On the sloping hood of an outdoor robot sits a round badge, and this ring frames it and covers the edge of its hole. The hood is painted ABS, 3 mm thick, with a hole 112 across; take its outer surface as datum. The badge is an acrylic disc 106 across, 2.5 thick at its edge and rising in steps toward the middle. It should be fitted from outside, and its edge shouldn't stand proud where a cloth or a fingernail can catch it. The ring sees sun, rain and wiping but carries no load. Fifty are wanted each year.

The ring has to centre itself in a routed hole, hide that hole's edge and give the disc a seat. All of that is round, so I turn it from a slice of thick 6061-T6 tube, back first, and polish it.

A spigot 111.4 across and 3 deep drops into the 112 hole and ends flush with the hood's inside. The flange reaches 134, which gives an 11 mm wide band for adhesive and covers a rough edge.

From the front, a pocket 106.2 across and 3 deep takes the disc on a ledge 3.1 wide. The disc's edge then lies 0.5 below the ring's top. That top stands 2.5 above the hood and slopes down to 1 mm at the rim, so wiping doesn't catch on it. The bore is left open at 100, since the ledge alone carries the disc.

The model, in FreeCAD:

```python
"""Emblem ring."""

import FreeCAD as App
import Part
from FreeCAD import Vector

WALL = 3  # formed ABS, after thinning
PLAY = 0.3  # all round the spigot, in the hood's hole
EMBLEM_D = 134
DISC_D = 106
EMBLEM_RISE = 2.5
EMBLEM_HOLE, EMBLEM_BORE, DISC_T = 112, 100, 3

EMBLEM_RING = [(EMBLEM_BORE / 2, -WALL), (EMBLEM_HOLE / 2 - PLAY, -WALL), (EMBLEM_HOLE / 2 - PLAY, 0), (EMBLEM_D / 2, 0), (EMBLEM_D / 2, 1),
               (EMBLEM_D / 2 - 6, EMBLEM_RISE), (DISC_D / 2 + 0.1, EMBLEM_RISE), (DISC_D / 2 + 0.1, EMBLEM_RISE - DISC_T), (EMBLEM_BORE / 2, EMBLEM_RISE - DISC_T)]

points = [Vector(x, 0, z) for x, z in EMBLEM_RING]
profile = Part.Face(Part.makePolygon(points + points[:1]))
body = profile.revolve(Vector(0, 0, 0), Vector(0, 0, 1), 360)

result = body
Part.show(result)
```
